This part closes the right flank, seen from the front, of a quadcopter's body between a floor plate and a roof 40 mm above it, on 3,000 aircraft a year. It keeps knocks and grass off the boards but lets air and a USB plug in; it carries no flight load. From the body's centre (x right, y aft, height from the floor), 5 mm round standoffs rise at (48.5, ±48) and (17, 131). The 3 mm floor has slots for 2 mm walls at (30, ±78), 12 mm long. A boss on the nose guard faces outward at x 30, y -103, height 31, for a 2.9 mm tapping screw. The nose itself is 24.5 mm half wide and 32 mm high. Arm roots 20 mm high pass through the flank at y 24 to 65, fore and aft, each with three soldered motor wires on top that must stay connected when the cover comes off.

With no flight load, a thin shell is enough: a 2 mm wall moulded in PA6-GF30, which the volume justifies. It is 39.7 mm high, so the roof shuts it in without resting on it.

Three eyes with 5.6 mm bores slide down the standoffs, and two tabs drop into the floor's slots. A single screw, sunk in a well at the cheek, holds it to the nose guard. It therefore comes off straight upward once the roof and that screw are out.

For the same reason the openings for the arm roots are open below, and a notch for the motor wires joins each one, so the cover lifts clear of soldered wires. The wall bulges out over the arms and sweeps down onto their roots. A window of 40 x 24.5 mm amidships admits the USB plug, and smaller ones fore and aft vent the bays. All the windows run straight across, so the mould forms them as it closes.

CAD program (CadQuery, mm):

```python
"""Right side cover."""

import math
import cadquery as cq

BOTTOM_T = 3
ARM_T = 20
TONGUE_T = 12  # an arm's root, rebated for the clamp plate
CLAMP_T = 3
BAY_H = 25
BODY_H = TONGUE_T + CLAMP_T + BAY_H
M3_MOULDED = 3.4
PLAY = 0.3  # round a moulding, and between routed edges
DRAFT, DEEP_DRAFT = 1, 0.5  # degrees; the larger one on the brow, the smaller one on the eyes
SMALL_R = 1
ARM_ANGLE = 42.4
GATE_FROM_Y, GATE_TO_Y = 24, 65  # here the root fills the cover's wall, flush with it
MID_X, MID_Y, MID_R = 54, 50, 5
NECK_X = 35
NECK_Y = 65
NOSE_X = 24.5
CORNER_POST = (48.5, 48)
REAR_POST = (17, 131)
EYE_BORE, EYE_D, EYE_T = 5.6, 9.4, 2  # where a moulding goes round a standoff
NOSE_BAY_H = 30
NOSE_COVER_T = 2
STEP_H = NOSE_BAY_H + NOSE_COVER_T
CHEEK_SCREW = (-103, 31)  # y and height of the screw that holds a side cover to the cage
CAGE_BOSS_X = 30
TAB_SHORT = 0.3
COVER_WALL = 2
COVER_H = BODY_H - PLAY
COVER_FROM_Y, COVER_TO_Y, COVER_RUN_OUT = -116, 136, 30  # the wall is drawn on past its edges, then trimmed
TUCK_X, TUCK_R = 31, 10  # along the necks the wall tucks in under the bulges
CHEEK = [(24, -112.5, 5), (34, -108, 5), (34, -96, 5), (TUCK_X, -91, 5)]
BROW_END_X, BROW_SLANT = 5, 4  # the x where the wall ends over the nose, and its slant there in degrees
HAUNCH = [(TUCK_X, 101, 4), (25.5, 107, 5)]
BULGE = [  # y, the crest's x and height, and the radius with which it rolls under
    (34, 51.5, 33, 6), (39, 55.5, 31, 7), (44, 56.5, 30.5, 7), (49, 56, 30.5, 7), (54, 52, 30.5, 8), (59, 46.5, 29.5, 9), (64, 42, 28, 11),
    (69, 39, 27, 11), (74, 38, 26.5, 11), (79, 37.5, 26.5, 11), (84, 37.5, 26.5, 11), (89, 37.5, 27, 11), (94, 36, 28, 10), (99, 28, 30, 8),
]
BELLY = [(-25, 52.5, 17, 8), (-19, 55.5, 17, 16), (-10, 56.5, 17, 20), (0, 56.5, 17, 20), (10, 56.5, 17, 20), (19, 55.5, 17, 16), (25, 52.5, 17, 8)]  # round the middle window
BULGE_CROWN_R = 32  # above its crest a bulge leans back toward the top plate
FAIRING = [(21, 83.5), (22.5, 78.5), (25.5, 74.5), (30, 71)]  # height, and how far along the arm its corner lies: the wall sweeps down onto the root
FAIRING_FROM, FAIRING_TO, FAIRING_V, FAIRING_R = (52.5, 27), (37, 60.5), 0.5, 11
COVER_TAB_Y, COVER_TAB_L = 78, 12  # in slots of the bottom plate
WELL_D, WELL_BOSS_D = 6.2, 9.4  # for the head of the cheek's screw
MID_WINDOW = [(-20, 12, 3), (20, 12, 3), (20, 19, 5), (15, 26, 4), (-15, 26, 4), (-20, 19, 5)]
SILL_SLOT = [(-19, 3, 1.9), (19, 3, 1.9), (19, 7, 1.9), (-19, 7, 1.9)]
WIRE_NOTCH = [(27, 19, 0), (30, 19, 0), (33, 27, 1), (23, 27, 1)]  # the motor wires enter here; it is open below, so the cover lifts off them
CORNER_WINDOW = [(28.5, 30.5, 1), (35, 30.5, 1), (33, 37, 1), (26, 37, 1)]
FRONT_WINDOW = [(-120, 9, 0), (-76, 9, 2), (-74, 16, 4), (-84, 22.5, 8), (-98, 24.5, 0), (-120, 24.5, 0)]
CHIN_SLOT = [(-102, 3, 1.2), (-91, 3, 1.2), (-91, 6, 1.2), (-102, 6, 1.2)]
REAR_WINDOW = [(109, 9, 2), (130, 9, 2), (130, 27, 3), (123, 34, 3), (109, 34, 2)]
HEEL_SLOT = [(112, 3, 1.2), (128, 3, 1.2), (128, 6, 1.2), (112, 6, 1.2)]
NECK_HOLE = [(83, 7, 3.4), (91, 7, 3.4), (91, 14, 3.4), (83, 14, 3.4)]
SERVICE_WINDOWS = [  # the right flank is open to the flight controller's USB plug, and vents both bays
    [(-19.5, 10.5, 4), (19.5, 10.5, 4), (19.5, 35, 5), (-19.5, 35, 5)],
    [(-80, 6, 2), (-69, 6, 3), (-69, 21, 4), (-90, 24, 0), (-90, 12, 0)],
    [(-92, 28, 3.4), (-72, 28, 3.4), (-72, 35, 3.4), (-92, 35, 3.4)],
    [(70, 24, 4.9), (90, 24, 4.9), (90, 34, 4.9), (70, 34, 4.9)],
    [(72, 6, 4.4), (92, 6, 4.4), (92, 15, 4.4), (72, 15, 4.4)],
]


def turned(x, y, angle):
    a = math.radians(angle)
    return x * math.cos(a) - y * math.sin(a), x * math.sin(a) + y * math.cos(a)


def lean(angle):
    return math.tan(math.radians(angle))


def on_arm(u, v=0):
    """A point of the rear right arm, as x and y."""
    return turned(u, v, ARM_ANGLE)


def at_x(a, b, x):
    """The point at x on the line through a and b."""
    return x, a[1] + (b[1] - a[1]) * (x - a[0]) / (b[0] - a[0])


def pair(x, y):
    return [(x, y), (-x, y)]


def fore_and_aft(x, y):
    return [(x, y), (x, -y)]


def mirrored_x(corners):
    return [(-x, y, r) for x, y, r in reversed(corners)]


def mirrored_y(corners):
    return [(x, -y, r) for x, y, r in reversed(corners)]


def both_ends(corners):
    return mirrored_y([c for c in corners if c[1]]) + corners


def outline(corners):
    """A closed outline through corners (x, y, radius), counter-clockwise."""
    sketch = cq.Sketch().face(cq.Wire.makePolygon([cq.Vector(x, y) for x, y, _ in corners], close=True))
    for x, y, radius in corners:
        if radius:
            sketch = sketch.reset().vertices(cq.selectors.NearestToPointSelector((x, y, 0))).fillet(radius)
    return sketch.reset().clean()


SHOULDER = ((MID_X, MID_Y), (NECK_X, NECK_Y))


def bulge(rows, wall):
    """A swelling of a cover's wall, lofted along it; with wall, the room inside it."""
    def on_arc(x, y, radius, angle):
        a = math.radians(angle)
        return x + radius * math.cos(a), y + radius * math.sin(a)

    sections = []
    for k, (y, crest, high, radius) in enumerate(rows):
        before, after = rows[max(k - 1, 0)], rows[min(k + 1, len(rows) - 1)]
        x, under, crown = crest - wall * math.hypot(1, (after[1] - before[1]) / (after[0] - before[0])), radius - wall, BULGE_CROWN_R - wall
        sections.append(
            cq.Workplane("XZ", origin=(0, y, 0))
            .moveTo(x - under, high - under)
            .threePointArc(on_arc(x - under, high, under, -45), (x, high))
            .threePointArc(on_arc(x - crown, high, crown, 27.5), on_arc(x - crown, high, crown, 55))
            .lineTo(x - crown, high)
            .close()
            .val()
        )
    return cq.Workplane(obj=cq.Solid.makeLoft(sections))


def fairing(wall):
    """The cove from a cover's corner down onto the rear arm; with wall, the room inside it."""
    def section(high, u):
        ends = [(x - wall, y, 0) for x, y in (FAIRING_FROM, FAIRING_TO)]
        corners = [ends[0], (*on_arm(u - 1.5 * wall, FAIRING_V), FAIRING_R), (ends[1][0] - wall, ends[1][1] - wall / 2, 0)]
        return outline(corners).moved(cq.Location((0, 0, high - wall / 2))).faces().val().outerWire()

    (toe_h, toe_u), (top_h, top_u) = FAIRING[0], FAIRING[-1]
    cove = cq.Solid.makeLoft([section(*row) for row in FAIRING])
    toe = cq.Solid.makeLoft([section(2 * toe_h - top_h, top_u), section(ARM_T, toe_u), section(toe_h, toe_u)], True)
    return cq.Workplane(obj=cove).union(cq.Workplane(obj=toe))


def cover_body(wall=0):
    """All that lies inside the right cover's outer face, or with wall inside its inner face."""
    to_y = COVER_TO_Y + COVER_RUN_OUT
    corner = [(MID_X, MID_Y, MID_R), (*at_x(*SHOULDER, TUCK_X), TUCK_R)]
    brow = (-COVER_RUN_OUT, CHEEK[0][1] - (CHEEK[0][0] + COVER_RUN_OUT) * lean(BROW_SLANT), 0)
    plan = outline([brow] + CHEEK + both_ends(corner) + HAUNCH + [(HAUNCH[-1][0], to_y, 0), (-COVER_RUN_OUT, to_y, 0)])
    height = BODY_H + 2 * COVER_RUN_OUT
    body = cq.Workplane(origin=(0, 0, -COVER_RUN_OUT)).placeSketch(plan).extrude(height)
    if wall:
        body = body.faces(">Z").wires().toPending().offset2D(-wall, "intersection").extrude(-height, combine=False)
    for swelling in (bulge(BULGE, wall), fairing(wall)):
        body = body.union(swelling).union(swelling.mirror("XZ"))
    return body.union(bulge(BELLY, wall))


COVER_EYES = fore_and_aft(*CORNER_POST) + [REAR_POST]


def cover_room():
    """The inside of the right cover, less three eyes under the top plate and the boss behind the cheek's screw."""
    room = cover_body(COVER_WALL)
    slope = 2 * EYE_D * lean(DEEP_DRAFT)
    for x, y in COVER_EYES:
        floor = (x, y, COVER_H - EYE_T)
        web = (
            cq.Workplane(origin=floor)
            .polyline([(0, -EYE_D / 2), (EYE_D, -EYE_D / 2 - PLAY), (EYE_D, EYE_D / 2 + PLAY), (0, EYE_D / 2)])
            .close()
            .extrude(EYE_T)
        )
        drafted = (
            cq.Workplane("XZ", origin=(x, y, COVER_H - EYE_T / 2))
            .polyline([(-EYE_D, slope - EYE_T / 2), (EYE_D, -EYE_T / 2), (EYE_D, EYE_T / 2), (-EYE_D, EYE_T / 2 - slope)])
            .close()
            .extrude(EYE_D, both=True)
        )
        eye = cq.Workplane(origin=floor).circle(EYE_D / 2).extrude(EYE_T).union(web).intersect(drafted)
        room = room.cut(eye)
    boss = cq.Solid.makeCone(
        WELL_BOSS_D / 2, WELL_BOSS_D / 2 + PLAY, WELL_BOSS_D, cq.Vector(CAGE_BOSS_X, *CHEEK_SCREW), cq.Vector(1, 0, 0)
    )
    return room.cut(cq.Workplane(obj=boss))


def cover_profile(more_windows=()):
    """A cover as seen from the side, drawn across its whole depth: two tabs below, a gate for each root, and the windows."""
    gate = [(GATE_FROM_Y, -SMALL_R, 0), (GATE_TO_Y, -SMALL_R, 0), (GATE_TO_Y, ARM_T + PLAY, 0), (GATE_FROM_Y, ARM_T + PLAY, 0)]
    windows = [MID_WINDOW, SILL_SLOT, CORNER_WINDOW, FRONT_WINDOW, CHIN_SLOT, REAR_WINDOW, HEEL_SLOT, NECK_HOLE, gate, mirrored_x(gate), WIRE_NOTCH, mirrored_x(WIRE_NOTCH)]

    def across(corners):
        return cq.Workplane("YZ", origin=(BROW_END_X, 0, 0)).placeSketch(outline(corners)).extrude(MID_X + BROW_END_X)

    profile = across([(COVER_FROM_Y, 0, SMALL_R), (COVER_TO_Y, 0, SMALL_R), (COVER_TO_Y, COVER_H, SMALL_R), (COVER_FROM_Y, COVER_H, 0)])
    tab_h = BOTTOM_T - TAB_SHORT
    for y, z in pair(COVER_TAB_Y, 0):
        from_y, to_y = y - COVER_TAB_L / 2, y + COVER_TAB_L / 2
        profile = profile.union(across([
            (from_y, z - tab_h, SMALL_R), (to_y, z - tab_h, SMALL_R), (to_y, z + tab_h, SMALL_R), (from_y, z + tab_h, SMALL_R),
        ]))
    for corners in [*windows, *more_windows]:
        profile = profile.cut(across(corners))

    # Room for the nose, and draft on the brow above it
    x, roof, slope = NOSE_X + 2 * PLAY, STEP_H + PLAY, NOSE_X * lean(DRAFT)
    for points in (
        [(0, -SMALL_R), (x, -SMALL_R), (x, roof), (0, roof + slope)],
        [(0, COVER_H - slope), (x, COVER_H), (x, BODY_H), (0, BODY_H)],
    ):
        profile = profile.cut(cq.Workplane("XZ", origin=(0, CHEEK[1][1], 0)).polyline(points).close().extrude(COVER_RUN_OUT))
    return profile


def cheek_well():
    """Sinks the head of the screw that holds a cover to the nose cage."""
    shank = cq.Workplane("YZ", origin=(CAGE_BOSS_X, *CHEEK_SCREW)).circle(M3_MOULDED / 2).extrude(WELL_BOSS_D)
    head = cq.Workplane("YZ", origin=(CAGE_BOSS_X + COVER_WALL, *CHEEK_SCREW)).circle(WELL_D / 2).extrude(WELL_BOSS_D)
    return shank.union(head)


more_windows = SERVICE_WINDOWS

cover = (
    cover_body()
    .cut(cover_room())
    .intersect(cover_profile(more_windows))
    .cut(cheek_well())
    .cut(cq.Workplane(origin=(0, 0, COVER_H)).pushPoints(COVER_EYES).circle(EYE_BORE / 2).extrude(-EYE_T))
)

result = cover
```
